- Job: lift-off roof over the battery and sunlight sensor of a survey quadcopter; removed by one hand at every pack change. 1,000 a year.
- Datum: x forward, y left, z up from the ground, origin midway between the rotors.
- Hull rim: z 92, half-width 56, wall 1.4; tail at x -151, half-width 45.
- Front neighbour: an arch whose back is at x 152 at z 129, leaning 3° rearward towards its feet.
- Four arm caps at x ±112, 50 long, out to y ±66, top z 96; each has a 6 x 1.5 magnet flush in its top at y ±34, north pole up in the front pair and down in the rear pair.
- Pack and strap: up to z 132.2, x -127 to 19.
- Sensor at (57, 0): body top z 137, diffuser 28 x 24 up to 139.5. Foam ring 35.5 x 31.5, pressed to 1.4.
- Button at (97, 0): 9 across, top 139.4; foam ring 13.5 outside, top z 137.9.
- Magnets pull 21 N in all, foam pushes back 4 N; the aircraft weighs at least 18 N.
- Sun, dust, light rain.

The hood lives in the sun and is handled every flight, so it is moulded in ASA with a 1.4 mm wall. The sides lean in by about 15° and everything draws along z.

Two finger recesses, 47 mm long, have faces about 76 mm apart, which one hand spans. They are open at the top, so the mould forms them without slides. The net hold is 21 − 4 = 17 N, so the hood lets go before the aircraft lifts.

Four tubular posts run down from the roof to z 96 and carry the mating magnets. Each is glued in with its north pole the same way up as in the cap below, so the pairs attract, and a hood put on back to front is pushed off. The posts are cored from below to avoid thick spots. Six ribs reach 6 mm into the hull and taper in by 3 mm, so the hood centres itself as it drops.

The roof has a 29.5 x 25.5 mm window for the diffuser and a 10.2 mm hole for the button. Each has a flat seat inside a small lip for its foam ring. The two 4 mm breather holes point sideways, so they are drilled afterwards.

The part in build123d (millimetres):

```python
"""Hood."""

import math
from functools import cache
from build123d import *

ROTOR_X, ROTOR_Y, MOTOR_Z = 177, 228, 94
CORNERS = [(1, 1), (1, -1), (-1, -1), (-1, 1)]  # front left, front right, rear right, rear left
SIDES = (1, -1)
WALL = 1.4
DRAFT = 1.0
PLAY = 0.3
CORNER_R = 0.7
ROOT_R = 0.5
SHUT_OFF = 3  # the lean of notches and seams at which a mould's halves shut on each other
BELT = 92
BELT_W = 56
HOOD_TAIL = (-151, -149, 45, 36, 130.5, 4, 2.5, 1)
HOOD_ROWS = [(-140, -139, BELT_W, 44.5, 130.5, 5, 2.5, 0.3), (-100, -100, BELT_W, 44.5, 133, 4, 2.5, 0), (-55, -55, BELT_W, 44, 135, 3.5, 2.5, 0),
             (-10, -10, BELT_W, 44, 137, 2.5, 2.5, 0), (35, 35, BELT_W, 44, 138, 2, 2.5, 0), (75, 75, BELT_W, 43.5, 138, 2, 3, 0),
             (105, 105, BELT_W, 42.5, 137, 2.2, 6, 0), (132, 132, 55.8, 40, 133, 2.6, 8, -0.1), (160, 160, 53.5, 35.5, 124, 2.8, 3, -0.2)]
HOOD_FRONT = 152
ARCH_FRONT = 155.5
ARCH_TOP = 129
ARCH_LEAN = math.tan(math.radians(SHUT_OFF))
GRIP_X, GRIP_L, GRIP_Y, GRIP_Z = 58.5, 47, 38, 108
GROOVE_X, GROOVE_L, GROOVE_Y, GROOVE_Z = 0, 4, 47, 104
PORT_X, PORT_Y, PORT_Z, PORT_D, PORT_TILT = 135, 44.5, 123, 4, 20  # breather holes
HOOD_RIB_X, HOOD_RIB_Y, HOOD_RIB_DROP, HOOD_LEAD_IN = (-54, -16, 20), 49.8, 6, 3
HOOD_GATE_X, HOOD_GATE_W = 10, 6
HOOD_MAGNET_Y, HOOD_MAGNET_D, HOOD_MAGNET_H = 34, 6, 1.5  # the four pairs hold 21 N less the gasket's 4: under the aircraft's weight
ARM_SWEEP = 21
CAP_S = 181
CAP_L = 50
CAP_TOP = 96
SUN = (47, 39.6, 18.5)
SUN_X = 57
SUN_Z = 121
SUN_DIFFUSER = (28, 24, 2.5)
BUTTON_X = 97
BUTTON_D = 9
BUTTON_TOP = 139.4
BUTTON_TRAVEL = 1.5
SUN_WINDOW, SUN_WINDOW_R = tuple(side + 1.5 for side in SUN_DIFFUSER[:2]), 4
GASKET_T, GASKET_W, GASKET_SQUEEZE, GASKET_PLAY, GASKET_LIP = 2, 3, 0.3, 0.2, (1.2, 0.6)  # the lip round a gasket's seat: width and height
WINDOW_GASKET, WINDOW_GASKET_R = tuple(side + 2 * GASKET_W for side in SUN_WINDOW), SUN_WINDOW_R + GASKET_W
BUTTON_GASKET = (7, 13.5)
WINDOW_SEAT, BUTTON_SEAT = SUN_Z + SUN[2] - SUN_DIFFUSER[2] + GASKET_T * (1 - GASKET_SQUEEZE), BUTTON_TOP - BUTTON_TRAVEL
LOW = (Align.CENTER, Align.CENTER, Align.MIN)
ARMS = [Location((sx * ROTOR_X, sy * ROTOR_Y, MOTOR_Z), (0, 0, sy * (90 - sx * ARM_SWEEP))) for sx, sy in CORNERS]
CAP_X, CAP_Y, _ = (ARMS[0] * Pos(-CAP_S, 0)).position
CAPS = [Location((sx * CAP_X, 0, 0), (0, 0, 90 - 90 * sy)) for sx, sy in CORNERS]
PORTS = [Plane((PORT_X, side * PORT_Y, PORT_Z), z_dir=Vector(0, side, 0).rotate(Axis.X, side * PORT_TILT)) for side in SIDES]


def tan(degrees):
    return math.tan(math.radians(degrees))


def plan(frames, points):
    """x and y of the points of each frame."""
    return [tuple((frame * Pos(*point)).position)[:2] for frame in frames for point in points]


def peg(d, tip, root, draft=DRAFT):
    """A boss or core pin along z: d across at its tip, wider towards its root."""
    way = math.copysign(1, root - tip)
    return Solid.make_cone(d / 2, d / 2 + abs(root - tip) * tan(draft), abs(root - tip), Plane((0, 0, tip), x_dir=(1, 0, 0), z_dir=(0, 0, way)))


def pad(length, width, tip, root, r=0, draft=DRAFT):
    """A rib, pad or pocket along z: length x width at its tip, wider towards its root."""
    with BuildPart() as part:
        for z, more in ((tip, 0), (root, abs(root - tip) * tan(draft))):
            with BuildSketch(Plane.XY.offset(z)):
                RectangleRounded(length + 2 * more, width + 2 * more, r + more) if r else Rectangle(length + 2 * more, width + 2 * more)
        loft(ruled=True)
    return part.part


def across(points, width=600):
    """An outline in x and z, drawn through along y."""
    with BuildPart() as part:
        with BuildSketch(Plane.XZ):
            Polygon(*points, align=None)
        extrude(amount=width / 2, both=True)
    return part.part


def drill(places, d, low, high):
    """Straight holes along z in the piece that is being built."""
    with Locations(*((x, y, low) for x, y in places)):
        Cylinder(d / 2, high - low, align=LOW, mode=Mode.SUBTRACT)


def put(shape, places, mode=Mode.ADD):
    """A feature at each of the places, in the piece that is being built."""
    add([shape.moved(place if isinstance(place, Location) else Pos(*place)) for place in places], mode=mode)


def creases(part, hollow=True):
    """The sharp edges of a part: its inside corners, or its outside ones."""
    seen, found = {}, ShapeList()
    for face in part.faces():
        for edge in face.edges():
            normal = face.normal_at(edge @ 0.5)
            other = seen.setdefault(edge, normal)
            if normal.get_angle(other) > 35 and (other.cross(normal).dot(edge % 0.5) > 0) == hollow:
                found.append(edge)
    return found


def level(edges, *heights):
    """Those of the edges that lie flat at one of these heights."""
    return edges.filter_by(lambda edge: any(all(abs((edge @ k).Z - z) < 0.01 for k in (0, 0.5, 1)) for z in heights))


def vault(row, inset, base):
    """A cross-section of the hood."""
    x_low, x_high, w_low, w_high, eave, crown, r, shift = row

    def point(side, z):
        k = (z - BELT) / (eave - BELT)
        return Vector(x_low + k * (x_high - x_low) + shift * inset, side * (w_low + k * (w_high - w_low) - 1.04 * inset), z)

    edge = eave - inset
    face = Face(Wire([Edge.make_line(point(1, base), point(1, edge)), Edge.make_three_point_arc(point(1, edge), point(0, edge + crown), point(-1, edge)),
                      Edge.make_line(point(-1, edge), point(-1, base)), Edge.make_line(point(-1, base), point(1, base))]))
    return face.fillet_2d(r - inset, face.vertices().sort_by(Axis.Z)[2:])


@cache
def hood_form(inset=0):
    """The hood's skin, or the room that lies inset inside it; it runs on past the hood's rim and front edge."""
    with BuildPart() as form:
        loft([vault(row, inset, BELT - 1 - inset) for row in HOOD_ROWS])
        loft([vault(row, inset, BELT - 1 - inset) for row in (HOOD_TAIL, HOOD_ROWS[0])], ruled=True)
    return form.part


@cache
def hood_dents(more=0):
    """The finger recesses and the side grooves."""
    with BuildPart() as dents:
        for x, length, y, z, r in ((GRIP_X, GRIP_L, GRIP_Y, GRIP_Z, 1.5), (GROOVE_X, GROOVE_L, GROOVE_Y, GROOVE_Z, 1)):
            put(pad(length + 2 * more, 30 + 2 * more, z - more, 150, r + more), [(x, side * (y + 15)) for side in SIDES])
        fillet(level(dents.edges(), GRIP_Z - more, GROOVE_Z - more), CORNER_R + more)
    return dents.part


def arch_edge(way, z):
    """The point (x, z) of the arch's back (-1) or front (1); both lean out towards its feet."""
    return (ARCH_FRONT if way > 0 else HOOD_FRONT) + way * (ARCH_TOP - z) * ARCH_LEAN, z


def hood_edges():
    """What lies beyond the hood's rim, its front edge and its notches for the arm caps."""
    with BuildPart() as edges:
        add(across([(-300, BELT), arch_edge(-1, BELT), arch_edge(-1, 145), (300, 145), (300, 0), (-300, 0)]).moved(Pos(X=-PLAY)))
        put(pad(CAP_L + 2 * PLAY, 20, CAP_TOP + PLAY, BELT - 1, draft=SHUT_OFF), [cap * Pos(0, BELT_W) for cap in CAPS])
    return edges.part


@cache
def make_hood(ports=True):
    posts, ribs = plan(CAPS, [(0, HOOD_MAGNET_Y)]), [Location((x, 0, 0), (0, 0, 90 - 90 * side)) for x in HOOD_RIB_X for side in SIDES]
    edge = BELT_W - WALL - 2 * PLAY
    with BuildPart() as lead_in:  # a rib's end, which slides down the hull's rim and centres the hood
        for z, thick, inner, outer in ((BELT + 0.5, 0.96, 0, 0), (BELT - 1, 0.92, 0.03, -0.03), (BELT - HOOD_RIB_DROP, 0.82, 0.1, -HOOD_LEAD_IN)):
            with BuildSketch(Plane.XY.offset(z)), Locations((0, HOOD_RIB_Y + 0.05 + inner)):
                Rectangle(thick, edge + outer - HOOD_RIB_Y - inner, align=(Align.CENTER, Align.MIN))
        loft(ruled=True)
    with BuildPart() as fittings:
        # posts for the magnets, and ribs that locate the hood in the hull
        put(peg(HOOD_MAGNET_D + 2.6, CAP_TOP, 145, 0.5), posts)
        put(pad(1, 5, BELT, 125, draft=0.5), [rib * Pos(0, HOOD_RIB_Y + 2.5) for rib in ribs])
        add(hood_form(WALL / 2), mode=Mode.INTERSECT)
        put(lead_in.part, ribs)
    with BuildPart() as room:
        add(hood_form(WALL))
        add(hood_dents(WALL), mode=Mode.SUBTRACT)
        corners = creases(room.part, hollow=False).filter_by_position(Axis.Z, BELT, 145).filter_by_position(Axis.X, -300, HOOD_FRONT)
        fillet(corners.filter_by(lambda edge: abs(edge.center().X - HOOD_ROWS[0][0]) > 5), CORNER_R)  # the tail's obtuse corners need none
    with BuildPart() as hood:
        add(hood_form())
        add([hood_dents(), room.part, hood_edges()], mode=Mode.SUBTRACT)
        bare = hood.edges()
        add(fittings.part)
        fillet((creases(hood.part) - bare).filter_by_position(Axis.Z, CAP_TOP, 145), ROOT_R)
        put(pad(HOOD_GATE_W + 1, 1, BELT + 1.1, BELT), [(HOOD_GATE_X, 0.5 - BELT_W)])  # an upright flat on the leaning rim, where the gate is cut off flush
        with BuildPart(mode=Mode.SUBTRACT):
            put(peg(4.8, 145, CAP_TOP, 0.5), posts)
            add(hood_form(WALL - 0.2), mode=Mode.INTERSECT)
        drill(posts, HOOD_MAGNET_D + 0.1, CAP_TOP, CAP_TOP + HOOD_MAGNET_H)
        # flat seats for the two gaskets, each inside a lip
        for more, low, high, mode in ((GASKET_PLAY + GASKET_LIP[0], -GASKET_LIP[1], WALL / 2, Mode.ADD), (GASKET_PLAY, 0, -WALL, Mode.SUBTRACT)):
            put(pad(*(side + 2 * more for side in WINDOW_GASKET), low, high, WINDOW_GASKET_R + more), [(SUN_X, 0, WINDOW_SEAT)], mode)
            put(peg(BUTTON_GASKET[1] + 2 * more, low, high), [(BUTTON_X, 0, BUTTON_SEAT)], mode)
        # windows for the sunlight sensor and the button
        put(pad(*SUN_WINDOW, 130, 145, SUN_WINDOW_R, 0.1), [(SUN_X, 0)], Mode.SUBTRACT)
        drill([(BUTTON_X, 0)], BUTTON_D + 1.2, 130, 145)
        if ports:
            with Locations(*PORTS):
                Cylinder(PORT_D / 2, 8, mode=Mode.SUBTRACT)
    return hood.part


result = make_hood()
```
